- The fixed middle of a double slipping clutch: it always turns with its shaft, and a gear slips against each of its sides.
- Shaft: 8 mm, steel.
- The gears' facing sides are 8 mm apart. Each carries a glued cork ring, 30 outside, 16 inside, 1 thick, that rubs on this part.
- Friction torque: up to 0.22 N m from one side and 0.29 from the other, together.
- The springs behind the gears differ, so up to 31 N pushes it along the shaft.
- Clear room around it: 50 mm across.
- Runs dry at 4.5 rpm; 300 a year.

Between the gears there are 8 mm, less two cork rings, so the flange is 6 mm thick. There is no room for a hub or a set-screw collar beside it, and the fastening has to lie inside that thickness.

I drill a 3.1 mm hole straight across the disc, through the bore, for a spring pin that also passes through the shaft. It leaves 1.45 mm of metal to each face, so the rubbing surfaces stay whole. The pin carries 0.51 N m, or 0.51 / 0.008 = 64 N at each side of the shaft, and holds the 31 N of end push as well.

The diameter is 30 mm, to back the cork to its edge. I turn the disc from 303 stainless: it stays clean without grease, where rust would change the friction. Small chamfers at rim and bore keep sharp edges off the cork and help it onto the shaft.

The model, in build123d:

```python
"""Clutch flange."""

from build123d import *

HUB_HOLE = 3.1
SMALL = (8, 16, 5, 14, 7.6, 1.5, 0.8)          # bearing 688, DIN 471 8
GEAR_GAP = 8
LINING = (30, 16, 1)


def half_section(*corners):
    """The section of a turned piece, from corners (diameter, z) or (diameter, z, chamfer)."""
    with BuildSketch() as sketch:
        with BuildLine():
            Polyline([(c[0] / 2, c[1]) for c in corners], close=True)
        make_face()
        for d, z, size in (c for c in corners if len(c) == 3):
            chamfer(sketch.vertices().sort_by_distance((d / 2, z, 0))[0], size)
    return Plane.XZ * sketch.sketch


def into(origin, direction):
    """The place of a cutter or a fastener whose z points that way."""
    return Location(Plane(origin, z_dir=direction))


FLANGE_W = GEAR_GAP - 2 * LINING[2]

with BuildPart() as flange:
    revolve(half_section((SMALL[0], 0, 0.4), (LINING[0], 0, 0.3), (LINING[0], FLANGE_W, 0.3), (SMALL[0], FLANGE_W, 0.4)), Axis.Z)
    with Locations(into((0, 0, FLANGE_W / 2), (0, 1, 0))):
        Hole(HUB_HOLE / 2)

result = flange.part
```
